Behind a burette stands its valve, with two titrant lines screwed into it. This fixed housing encloses the valve and guides a hood that lifts off upward while the lines stay connected. Datum: the cylinder's axis at the recess floor.

- Recess: 54.6 mm wide, with a round rear end centred 59 mm back.
- Two pads, 2 mm high with 3.9 mm holes, stand 20.3 mm either side of the centreline, 41 mm back. They are reached from below.
- Valve: centred 59 mm back, 45 mm across, from 29.5 to 73 mm up, on a turret 43 mm across. Its line fittings leave left and right at 55 mm, with heads 9.5 mm across.
- Hood sides: 2 mm thick, 50 mm apart inside at the foot, leaning in 0.6°. They end 50.5 mm back at the foot and 52 mm back at 111 mm.
- Hood lid: skirt down to 107 mm, 47.7 mm wide inside, with a ceiling at 113.5 mm.
- Ethanol wiping. 1,000 a year.

The lines can stay on only if they pass through something that doesn't move, so the rear of the housing is a part of its own, screwed down. It is moulded in ABS.

The wall is 3.4 mm thick for the sake of the hood: 2 mm for the hood's own wall, 0.2 mm of play and 1.2 mm left to guide it. Where the hood overlaps, the outer 2.2 mm is cut away. That leaves two tongues, reaching about 9 mm into the hood at the foot and 4 mm near the top, and a lip 6 mm high under the lid. Ribs inside thicken the tongues to about 3.5 mm near the foot, since 1.2 mm alone would bend easily.

Two 12 mm holes at 55 mm let the 9.5 mm fittings through with over 1 mm all round. Slides form them.

Two bosses stand on the pads. Their 2.8 mm holes, 9.5 mm deep, take 3.5 mm tapping screws from below, so no screw shows and the hood has nothing to catch on.

The model, in build123d:

```python
"""Valve tower. Screwed to the deck, so the titrant lines stay on while the hood slides up its tongues."""

from functools import cache
from math import radians, tan
from build123d import *

CUT = Mode.SUBTRACT
DRAFT = 1
HOOD_Z = 137
HOOD_R, HOOD_L, HOOD_H, HOOD_WALL, HOOD_DRAFT, HOOD_PLAY, ROOF_H = 27, 59, 121, 2, 0.6, 0.2, 4
COVER_L = 52
COVER_H = 111
COVER_CORNER = 4
TOWER_H, TOWER_LIP, TOWER_WALL, TOWER_SCREW, TOWER_PAD = COVER_H - COVER_CORNER, 6, 3.4, (20.3, 41), 2
PORT_Z = 192
PORT_D = 12


def slope(angle):
    return tan(radians(angle))


def spun(skin):
    """A round body from the (r, z) corners of its skin, bottom to top; a third number rounds a corner."""
    corners = [(0, skin[0][1])] * bool(skin[0][0]) + [c[:2] for c in skin] + [(0, skin[-1][1])] * bool(skin[-1][0])
    with BuildPart() as body:
        with BuildSketch(Plane.XZ) as section:
            Polygon(*corners, align=None)
            for r, z, radius in (c for c in skin if len(c) == 3):
                fillet(section.vertices().sort_by_distance((r, z, 0))[0], radius)
        revolve(axis=Axis.Z)
    return body.part


def rod(d, z0, z1, x=0, y=0):
    return Pos(x, y, min(z0, z1)) * Solid.make_cylinder(d / 2, abs(z1 - z0))


def peg(d, root, tip, x=0, y=0, draft=DRAFT):
    """A drafted boss or core, d across at its tip."""
    radii = (d / 2 + abs(tip - root) * slope(draft), d / 2)
    return Pos(x, y, min(root, tip)) * Solid.make_cone(*(radii if tip > root else radii[::-1]), abs(tip - root))


def slab(x0, x1, y0, y1, z0, z1):
    return Pos(x0, y0, z0) * Solid.make_box(x1 - x0, y1 - y0, z1 - z0)


def pad(w, h, r, z0, z1, x=0, y=0, taper=0):
    """A rounded rectangle, extruded from z0 to z1."""
    with BuildPart() as body:
        with BuildSketch(Plane((x, y, z0))):
            RectangleRounded(w, h, r)
        extrude(amount=z1 - z0, taper=taper)
    return body.part


def stadium(r, z0, z1, taper):
    """The burette's plan, about the cylinder's axis."""
    with BuildPart() as body:
        with BuildSketch(Plane((0, HOOD_L / 2, z0))):
            SlotCenterToCenter(HOOD_L, 2 * r, rotation=90)
        extrude(amount=z1 - z0, taper=taper)
    return body.part


TOWER_SCREWS = [(s * TOWER_SCREW[0], TOWER_SCREW[1]) for s in (-1, 1)]


@cache
def hood_body(inset):
    """Walls, a hipped roof, and the round boss over the valve."""
    eaves = HOOD_H - ROOF_H - inset
    with BuildPart() as body:
        add(stadium(HOOD_R - inset, -bool(inset), eaves, HOOD_DRAFT))
        extrude(body.faces().sort_by(Axis.Z)[-1], ROOF_H, taper=76)
        add(Pos(0, HOOD_L, eaves) * spun([(24.5 - inset, -0.5), (24.5 - inset, 0), (19.5 - inset / 2, ROOF_H + 2)]))
    return body.part


def hood_zone(foot, top, z0, z1, corner=0):
    """All in front of a leaning seam, between two heights."""
    with BuildPart() as zone:
        with BuildSketch(Plane.YZ) as side:
            Polygon((-40, z0), (foot, z0), (top, z1), (-40, z1), align=None)
            if corner:
                fillet(side.vertices().sort_by_distance((top, z1, 0))[0], corner)
        extrude(amount=35, both=True)
    return zone.part


def cover_zone(play=0):
    return hood_zone(COVER_L - 1.5 + play, COVER_L + play, -2, COVER_H + play, COVER_CORNER + play)


def tower_front():
    return hood_zone(TOWER_SCREW[1], COVER_L - 3, -2, HOOD_H)


def gusset_zone():
    return hood_zone(COVER_L - 0.8, COVER_L + 2, TOWER_PAD, HOOD_H)


def port_prism(side):
    return Pos(0, HOOD_L, PORT_Z - HOOD_Z) * Rot(0, side * 90, 0) * peg(PORT_D - 0.1, 80, HOOD_R - 8)


with BuildPart() as rebate:
    add([cover_zone(HOOD_PLAY), slab(-50, 50, -50, 100, TOWER_H - HOOD_PLAY, HOOD_H)])
    add(hood_body(HOOD_WALL + HOOD_PLAY), mode=CUT)
with BuildPart() as gussets:
    add(gusset_zone())
    add(pad(42.6, 120, 1, 0, HOOD_H, taper=-0.5), mode=CUT)
with BuildPart() as tower:
    add(hood_body(0))
    add([hood_body(TOWER_WALL) - gussets.part, tower_front(), rebate.part, slab(-50, 50, -50, 100, TOWER_H + TOWER_LIP, 200), port_prism(-1), port_prism(1)], mode=CUT)
    add([peg(7.2, TOWER_PAD, TOWER_PAD + 12, x, y) for x, y in TOWER_SCREWS])
    add([rod(2.8, TOWER_PAD, TOWER_PAD + 9.5, x, y) for x, y in TOWER_SCREWS], mode=CUT)

result = tower.part
```
